- Carries a belt reducer's large wheel on one side of a bearing housing and the output pulley on the other.
- Datum: the housing's face toward the output pulley, z outward.
- Housing: 34 mm thick, with a 12 mm bore ball bearing, 10 mm wide, pressed in at each face, each standing 1.5 mm proud.
- Output pulley: bore 12, from z = 1.5 to 39.5, belt centred at 25. M4 set screws at z = 6.5.
- Wheel: bore 12, from z = -35.5 to -63.5. M4 set screws at z = -40.5.
- Belt pull: 600 N sideways at z = 25, with up to 4.5 N m of torque, reversing at every stroke, at up to 280 rpm.
- The bearings go on with a press and depth sleeves.
- Yearly need: 450.

Both bearings and both hubs have a 12 mm bore, so a plain bar without shoulders serves, and depth sleeves place the bearings. I start from bright C45 bar, face and chamfer it, mill two flats and grind the diameter to 12.005 mm for a light press in the bearings.

The belt pulls 28.5 mm outside the middle of the nearer bearing. 600 N x 28.5 mm over a section modulus of 170 mm³ gives about 100 MPa, which C45 bears.

At 103 mm the shaft ends flush with pulley and wheel. Each hub has a flat for one of its set screws, 0.5 mm deep, because a screw on the round alone could slip as the torque reverses. The flats are 8 mm long, so an M4 screw still lands fully if the hub sits a little off. The 0.5 mm end chamfers lead the bearings on.

The model, in CadQuery:

```python
"""Pulley shaft. With a flat for the belt pulley, and one for the reducer's wheel."""

import cadquery as cq

LONG_W = 25
SHORT_W = 15
PULLEY_HUB = 9
HOUSING_T = 34
SHAFT_D = 12
BEARING_FLANGE = 1.5
JOURNAL_D = SHAFT_D + 0.005
LONG_PLANE = BEARING_FLANGE + PULLEY_HUB + 2 + LONG_W / 2
SHORT_HUB = -HOUSING_T - BEARING_FLANGE
SHORT_PLANE = SHORT_HUB - PULLEY_HUB - 2 - SHORT_W / 2
SET_SCREW_Z, SHAFT_FLAT, FLAT_W = 5, 0.5, 8
SHAFT_FLATS = (BEARING_FLANGE + SET_SCREW_Z, SHORT_HUB - SET_SCREW_Z)

LONG_END = LONG_PLANE + LONG_W / 2 + 2
WHEEL_END = SHORT_PLANE - SHORT_W / 2 - 2

shaft = (
    cq.Workplane("XZ")
    .moveTo(0, LONG_END)
    .lineTo((SHAFT_D - 1) / 2, LONG_END)
    .lineTo(JOURNAL_D / 2, LONG_END - 0.5)
    .lineTo(JOURNAL_D / 2, WHEEL_END + 0.5)
    .lineTo((SHAFT_D - 1) / 2, WHEEL_END)
    .lineTo(0, WHEEL_END)
    .close()
    .revolve(360, (0, 0, 0), (0, 1, 0))
)

flats = (
    cq.Workplane("XY")
    .pushPoints([(SHAFT_D / 2 - SHAFT_FLAT, 0, z) for z in SHAFT_FLATS])
    .box(SHAFT_D, 2 * SHAFT_D, FLAT_W, centered=(False, True, True))
)

result = shaft.cut(flats)
```
